Design the tube that keeps grease off the cables where they pass up through the first axis. It turns with the turntable. Heights are measured down from the top of the turntable's hub.

- The hub has a recess 104 mm across and 4 deep, then a 96 mm seat down to 17.
- Two lip seals, 85 × 100 × 9, run on the tube at 20 to 29 and at 156 to 165. The upper one spins at up to 1,080 rpm relative to the tube, the lower one at 21.
- The reducer's hollow input round it has a 100 mm bore.

The tube is fitted to the turntable first, then both are lowered through the seals. A 37 mm bundle of loose cables passes inside and twists half a turn each way. We build 60 a year.

The seals fix the outside at 85 mm. The bore is 75 mm, twice the bundle's width, so the cables can twist without binding, and a 5 mm wall remains. The cables rub at both bore ends, where a chamfer would leave corners that chafe the twisting jackets. Both ends are therefore rounded and polished, to a 2.5 mm radius at the top and 1.5 mm at the bottom, where the tip thins to 2.75 mm.

The upper seal slides at π × 0.085 × 18 = 4.8 m/s. A soft surface would groove, so the track is induction-hardened and plunge-ground. C45 takes that hardening, and the piece is turned from tube.

The top steps up to 96.05 mm for a press fit in the hub. The smaller ground track passes through that seat without touching it. A 103 mm rim, 4 mm thick, stops the tube at its height and lies flush in the recess.

The tube is 170 mm long and ends 5 mm below the lower seal. Its tip opens the lips as it comes down. The lead-in for a lip seal on an 85 mm shaft should start at about 80.5 mm; a tip of 83 mm would be 2.5 mm too wide, and could fold or cut a lip. So the tip is a smooth taper from 80.5 mm at its end to the track 6 mm higher, about 21° to the axis, and its corners are rounded. The lower lip sits in the upper half of its seal and still runs on the full track.

The model, in OpenSCAD:

```openscad
/*
Cable tube.

Z points up from the sole of the robot's base; the top of the turntable's hub is at z = 344.
The gears, splines, keys, snap rings, shims and O-ring lead-ins listed below belong to other parts of the robot and don't shape this tube.
*/

$fn = 192;

LEAD_IN = 0.5;
TIGHT = 0.012;
TUBE_SEAL = [85, 100, 9];
TABLE_HUB = 344;
TUBE_D = 96;
TUBE_RIM = [103, 4];
TUBE_END = 174;
TUBE_SHOULDER = 327;
TUBE_TIP = [80.5, 6];  // the taper that opens the seals' lips: diameter at its end, length
TUBE_BORE = [[37.5, TUBE_END, 1.5], [37.5, TABLE_HUB, 2.5]];  // rounded and polished at both ends, where the cables rub

seal_r = (TUBE_SEAL[0] + TIGHT) / 2;
tube_r = (TUBE_D + 0.05) / 2;
rim_r = TUBE_RIM[0] / 2;
rim_z = TABLE_HUB - TUBE_RIM[1];

// Corners (radius, height, rounding), counterclockwise
CABLE_TUBE = [
    [TUBE_TIP[0] / 2, TUBE_END, 0.5],
    [seal_r, TUBE_END + TUBE_TIP[1], 2],
    [seal_r, TUBE_SHOULDER],
    [tube_r, TUBE_SHOULDER],
    [tube_r, rim_z],
    [rim_r, rim_z],
    [rim_r, TABLE_HUB - LEAD_IN],
    [rim_r - LEAD_IN, TABLE_HUB],
    TUBE_BORE[1],
    TUBE_BORE[0]
];

function heading(from, to) = atan2(to[1] - from[1], to[0] - from[0]);

// The points of an arc that rounds an outer corner (x, y, radius)
function arc(before, corner, after) =
    let (
        r = corner[2],
        a = heading(before, corner),
        turn = (heading(corner, after) - a + 360) % 360,
        reach = r * tan(turn / 2),
        centre = [corner[0], corner[1]] - reach * [cos(a), sin(a)] + r * [-sin(a), cos(a)],
        steps = ceil(turn / 5)
    )
    [for (k = [0:steps]) let (b = a + turn * k / steps) centre + r * [sin(b), -cos(b)]];

// A polygon with rounded corners
module outline(corners) {
    n = len(corners);
    polygon([
        for (k = [0:n - 1])
            each len(corners[k]) > 2
                ? arc(corners[(k + n - 1) % n], corners[k], corners[(k + 1) % n])
                : [corners[k]]
    ]);
}

rotate_extrude()
    outline(CABLE_TUBE);
```
